One gear is missing from a toy's greased gearbox: the one that links the first stage to the output wheel, with a reduction of 2 going in and 2.2 going out.

Heights are from the underside of the box. It turns on a fixed 2 mm steel pin, between a lower boss, 4.8 across, that ends at 3.4, and an upper one that ends at 7.6. The driving pinion is PA6, module 1, 10 teeth, shifted +0.3; it spans 2.6 to 6.4, and its axis is 15 away. The output wheel is PA6, module 1, 22 teeth, shifted -0.3; it spans 5.1 to 9.0, 16 away.

The output slips at 43 mN m, and this gear runs at 125 rpm. Expect 50,000 a year.

Centre distances of 15 and 16 at module 1 ask for 20 teeth and 10, so this is a compound gear. Both neighbours are PA6, and acetal runs well against that. I mould it in one piece, parted between wheel and pinion.

The output wheel overlaps the large teeth in plan, and its underside is at 5.1. So the 20-tooth wheel is 2.2 thick, from 2.6 to 4.8, and passes 0.3 below. The pinion goes on to 7.4, 0.2 short of the upper boss. The wheel's teeth are shifted by -0.3 and the pinion's by +0.3, to match their partners.

The lower boss rises past the wheel's underside, so I sink a recess there, 14 across and 1 deep, which leaves 0.2 above the boss. The bore is 2.2, for free running on the pin.

At slip the pinion's teeth carry 43 / 11 = 3.9 N over 2.3 of width, which is light for acetal.

The model, in build123d:

```python
"""Second gear. Here z = 0 is the wheel's underside, 2.6 above the underside of the box."""

import functools
import math
from build123d import *

ON_END = (Align.CENTER, Align.CENTER, Align.MIN)
COARSE = 1
PINION = 10
SECOND_WHEEL = 20
SHIFT = 0.3                  # pinions plus, wheels minus
LOW_GEAR_Z = 2.6
SECOND_TOP = 7.4
SECOND_WHEEL_T = 2.2
PIN_D = 2


def polar(radius, degrees):
    return radius * math.cos(math.radians(degrees)), radius * math.sin(math.radians(degrees))


def spur_outline(module, teeth, shift, thinning, addendum=0.95):
    """Involute teeth of 20 degrees, one of them on +x."""
    pressure = math.radians(20)
    pitch = module * teeth / 2
    base, root, tip = pitch * math.cos(pressure), pitch + module * (shift - 1.25), pitch + module * (shift + addendum)

    def half_angle(radius):
        roll = math.acos(min(base / radius, 1))
        half = (module * (math.pi / 2 + 2 * shift * math.tan(pressure)) - thinning) / (2 * pitch)
        return math.degrees(half + math.tan(pressure) - pressure - math.tan(roll) + roll)

    start = max(base, root)
    radii = [start + (tip - start) * k / 4 for k in range(5)]
    with BuildSketch(mode=Mode.PRIVATE) as outline:
        with BuildLine():
            for k in range(teeth):
                middle = 360 * k / teeth
                for side in (-1, 1):
                    Spline(*[polar(r, middle + side * half_angle(r)) for r in radii])
                    if root < base:
                        Line(polar(root, middle + side * half_angle(base)), polar(base, middle + side * half_angle(base)))
                ThreePointArc(polar(tip, middle - half_angle(tip)), polar(tip, middle), polar(tip, middle + half_angle(tip)))
                ThreePointArc(polar(root, middle + half_angle(start)), polar(root, middle + 180 / teeth), polar(root, middle + 360 / teeth - half_angle(start)))
        make_face()
    return outline.sketch


@functools.cache
def make_second_gear():
    with BuildPart() as part:
        extrude(spur_outline(COARSE, SECOND_WHEEL, -SHIFT, 0.12), SECOND_WHEEL_T, dir=(0, 0, 1))
        extrude(Pos(0, 0, SECOND_WHEEL_T) * spur_outline(COARSE, PINION, SHIFT, 0.08, 0.85), SECOND_TOP - LOW_GEAR_Z - SECOND_WHEEL_T, dir=(0, 0, 1))
        Cylinder(7, 1, align=ON_END, mode=Mode.SUBTRACT)
        Cylinder(PIN_D / 2 + 0.1, SECOND_TOP, align=ON_END, mode=Mode.SUBTRACT)
    return part.part


result = make_second_gear()
```
